Every joint drive of a robot hand needs a back that covers its motor and angle sensor and can carry a 6 x 10 x 2.5 bearing on the joint's axis, loaded with up to 200 N. Measure outward from the gear case's face, and along the case from that axis toward the tail. The case is 46.9 x 24.5, with its nose at -12. It has 2 mm dowels at -9 and 32.6 on the centre line, standing out 2.5, and M2 threads at (-9.1, ±9.4) and (32.4, ±9.6). The motor, centred at 19.4, stands out 4.55 at 22 across and 7.55 at 14 across. Its two leads run from its rim to the sensor's board at (5.7, ±3), up to 1.95 out. Sensor screws at (0, ±7.6) stand out 1.75. The bearing's outer face is at 6.45. A side plate with a round end of radius 10 turns about the axis, between 6.75 and 8.75; a 2 mm clamping plate lies at the same height from 29 to the tail. In two of a hand's eleven drives the side plate also has straight heels, which must meet the cover at 50 degrees to either side and end the travel: they then lie 10.5 from the axis, 4 to 7.25 off the centre line. Yearly need: 330.

The motor reaches 7.55 out, but the turning side plate begins at 6.75, so one flat cover won't do. I mill it from 6061-T6, the inside first, with two levels outside.

Round the axis it is 5.55 thick, with a 16 mm boss that brings the bearing to its height. From 10.5 toward the tail a pad rises to 8.75. This clears the side plate's round end by 0.5, ends flush with its outer face, and leaves a 1 mm skin over the motor's cap. Its front, flat to 7.25 on either side of the centre line, stops the heels. At the tail the pad steps down by 2 to seat the clamping plate.

Inside, a stepped bore clears the motor, and a pocket 2.45 deep clears the sensor's screws and the motor's leads. The bearing is pressed into a 9.99 seat from outside; a relief 0.4 deep behind it keeps the inner ring free. Dowel holes of 2.03 slip over the case's pins. The nose screws are countersunk.

The part in FreeCAD (millimetres):

```python
"""Rear cover. The joint's axis is z, and the tail lies toward +x. The gear case's face is at z = -7.75, and outward is -z."""

import FreeCAD as App
import Part
from FreeCAD import Vector
from math import cos, radians, sin

M2, M25, M3, M4 = 2, 2.5, 3, 4
CLEAR = {M2: 2.2, M25: 2.7, M3: 3.4, M4: 4.5}
SINK = {M2: 4.5, M25: 5.6, M3: 6.8, M4: 9}
LEAD_IN = 0.3  # chamfer at seats and spigots
PLAY = 0.1  # between a drive module and what lies round it, and of a plate in its groove
SEAT_PRESS = 0.01
SLIP = 0.03
REAM_STOCK, REAM_ROOM = 0.2, 0.5  # a reamed hole is drilled so much smaller and deeper
WIDTH, LINK = 24.5, 70
NOSE, TAIL = 12, LINK / 2 - PLAY
NOSE_R, TAIL_R = 3.5, 2.5
CASE_Z, FACE_Z, REBATE_Z, PAD_Z = 7.75, 13.3, 14.5, 16.5
SPLICE_L = 12
PAD_FROM, PAD_TO, PAD_R = 10.5, (LINK - SPLICE_L) / 2 - PLAY, 5
BOSS_D, BOSS_Z = 16, 14.2
TAIL_X, TAIL_Y = 32.4, 9.6
TAIL_HOLES = [(TAIL_X, s * TAIL_Y) for s in (1, -1)]
NOSE_HOLES = [(-9.1, s * 9.4) for s in (1, -1)]
REAR_DOWELS = [(-9, 0), (32.6, 0)]
DOWEL_D = 2
DOWEL_L = 6
DOWEL_IN = 3.5
STAGES = [(0.5, 10, 42, 2), (0.4, 10, 41, -28), (0.3, 12, 44, 55), (0.3, 8, 44, 199)]
AXES = [(0, 0)]
for _module, _pinion, _wheel, _angle in STAGES:
    _apart = _module * (_pinion + _wheel) / 2
    AXES.append((AXES[-1][0] + _apart * cos(radians(_angle)), AXES[-1][1] + _apart * sin(radians(_angle))))
MOTOR_AT = AXES[4]
IDLER_BEARING_D = 10
IDLER_BEARING_W = 2.5
IDLER_SEAT_D = IDLER_BEARING_D - SEAT_PRESS
DOWEL_SLIP_D = DOWEL_D + SLIP
IDLER_LIP_D = 8.5
MOTOR_D = 22
MOTOR_CAN = 13.8
MOTOR_CAP_D = 14
MOTOR_L = 16.8
MOTOR_Z = 1.5
ENCODER_X = (-5.5, 7.2)
ENCODER_Y = 10
REAR_ROOM_Z = -10.2
INSIDE_R = 2.5
UP, DOWN = Vector(0, 0, 1), Vector(0, 0, -1)


def level(points, z):
    return [Vector(x, y, z) for x, y in points]


def bore(shape, points, out, d, depth, lead_in=0):
    """Holes at points, on a face that looks toward out."""
    inward = out * -1
    for p in points:
        shape = shape.cut(Part.makeCylinder(d / 2, depth, p, inward))
        if lead_in:
            shape = shape.cut(Part.makeCone(d / 2 + lead_in, d / 2, lead_in, p, inward))
    return shape


def reamed(shape, points, out, d, depth):
    shape = bore(shape, points, out, round(d - REAM_STOCK, 1), depth + REAM_ROOM)
    return bore(shape, points, out, d, depth)


def countersunk(shape, points, out, m, depth):
    return bore(shape, points, out, CLEAR[m], depth, (SINK[m] - CLEAR[m]) / 2)


def span(x0, x1, y0, y1, z0, z1, r0=0, r1=0):
    """A block between two corners, its upright edges rounded by r0 at x0 and by r1 at x1."""
    block = Part.makeBox(x1 - x0, y1 - y0, z1 - z0, Vector(x0, y0, z0))
    for x, radius in ((x0, r0), (x1, r1)):
        if radius:
            upright = [
                e for e in block.Edges
                if abs(e.CenterOfMass.x - x) < 1e-5 and abs(e.CenterOfMass.z - (z0 + z1) / 2) < 1e-5
            ]
            block = block.makeFillet(radius, upright)
    return block


cover = span(-NOSE, TAIL, -WIDTH / 2, WIDTH / 2, -FACE_Z, -CASE_Z, NOSE_R, TAIL_R)
pad = span(PAD_FROM, TAIL, -WIDTH / 2, WIDTH / 2, -PAD_Z, -FACE_Z, PAD_R, TAIL_R)
cover = cover.fuse(pad).removeSplitter()
rebate = span(PAD_TO, TAIL, -WIDTH / 2, WIDTH / 2, -PAD_Z, -REBATE_Z)
cover = cover.cut(rebate)
boss = Part.makeCylinder(BOSS_D / 2, BOSS_Z - FACE_Z, Vector(0, 0, -FACE_Z), DOWN)
cover = cover.fuse(boss).removeSplitter()

# for the board's screws and the motor's leads
room = span(ENCODER_X[0], ENCODER_X[1], -ENCODER_Y, ENCODER_Y, REAR_ROOM_Z, -CASE_Z, INSIDE_R, INSIDE_R)
leads = span(
    0, MOTOR_AT[0], MOTOR_AT[1] - MOTOR_CAP_D / 2, MOTOR_AT[1] + MOTOR_CAP_D / 2,
    REAR_ROOM_Z, -CASE_Z, INSIDE_R, INSIDE_R,
)
cover = cover.cut(room.fuse(leads).removeSplitter())

cover = bore(cover, level([MOTOR_AT], -CASE_Z), UP, MOTOR_D + 0.3, MOTOR_CAN - MOTOR_Z - CASE_Z + 0.2)
cover = bore(cover, level([MOTOR_AT], -CASE_Z), UP, MOTOR_CAP_D + 0.4, MOTOR_L - MOTOR_Z - CASE_Z + 0.2)
cover = bore(cover, [Vector(0, 0, -BOSS_Z)], DOWN, IDLER_SEAT_D, IDLER_BEARING_W, LEAD_IN)
cover = bore(cover, [Vector(0, 0, -BOSS_Z)], DOWN, IDLER_LIP_D, IDLER_BEARING_W + 0.4)
cover = reamed(cover, level(REAR_DOWELS, -CASE_Z), UP, DOWEL_SLIP_D, DOWEL_L - DOWEL_IN + 0.3)
cover = countersunk(cover, level(NOSE_HOLES, -FACE_Z), DOWN, M2, FACE_Z - CASE_Z)
cover = bore(cover, level(TAIL_HOLES, -REBATE_Z), DOWN, CLEAR[M2], REBATE_Z - CASE_Z)

result = cover.removeSplitter()
Part.show(result)
```
